The track sprocket of a small carrier is a flat 12 mm plate of wear steel with a 50.3 mm hole. It needs a hub to join it to the drive shaft. The datum is the plate's middle plane.

The shaft is 30 mm in diameter. A 36 mm collar on it ends 25 mm inboard, and the shaft itself ends 24 mm outboard. There a 50 mm washer and a central screw must clamp the hub against the collar. A round-ended key, 8 by 7 by 40 mm, stands 3 mm out of the shaft.

Peak torque is 185 N m, in both directions. The track's horns pass at a radius of 67.7 mm. Mud and water reach everything. Make it suit 200 a year.

The torque reverses, so I weld the hub to the plate, where nothing can work loose. Wear steel asks for a mild partner, so the hub is turned from S235 bar.

It is 50 mm long, from the collar to 25 mm outboard. That is 1 mm past the shaft's end, so the washer presses on the hub and not on the shaft.

The first 31 mm are 50 mm in diameter and slip into the plate's hole. A 58 mm shoulder follows, 6 mm outboard of the datum. The plate lies against it, which sets its position and squareness before welding.

The key's force is 185 N m / 15 mm = 12.3 kN. On 32 mm of straight flank, 3 mm high, that is 128 MPa, below S235's yield. The keyway is 8 mm wide and 3.3 deep, leaving 6.7 mm of metal above it.

Welding pulls the bore out of round, so the bore is finished to 30 mm and broached afterwards.

CAD program (build123d, mm):

```python
"""Sprocket hub."""

from build123d import *

SPROCKET_T = 12
SPROCKET_HUB_D, SPROCKET_SEAT_D, SPROCKET_HUB_L = 58, 50, 50
SHAFT_D = 30
KEY_W = 8
KEY_PROUD = 3.3


def turned(outline):
    """A round body from its half section (radius, z)."""
    with BuildPart() as body:
        with BuildSketch(Plane.XZ):
            Polygon(*outline, align=None)
        revolve(axis=Axis.Z)
    return body.part


def sprocket_hub_outside():
    """From the inner end, z = 0, to the shoulder that the sprocket lies on."""
    shoulder, seat, rim = (SPROCKET_HUB_L + SPROCKET_T) / 2, SPROCKET_SEAT_D / 2, SPROCKET_HUB_D / 2
    return [(seat - 1, 0), (seat, 1), (seat, shoulder), (rim, shoulder)]


rim, bore = SPROCKET_HUB_D / 2, SHAFT_D / 2
with BuildPart() as hub:
    add(turned(sprocket_hub_outside() + [(rim, SPROCKET_HUB_L - 1), (rim - 1, SPROCKET_HUB_L), (bore + 1, SPROCKET_HUB_L), (bore, SPROCKET_HUB_L - 1), (bore, 1), (bore + 1, 0)]))
    Box(bore + KEY_PROUD, KEY_W, SPROCKET_HUB_L, align=(Align.MIN, Align.CENTER, Align.MIN), mode=Mode.SUBTRACT)

result = hub.part
```
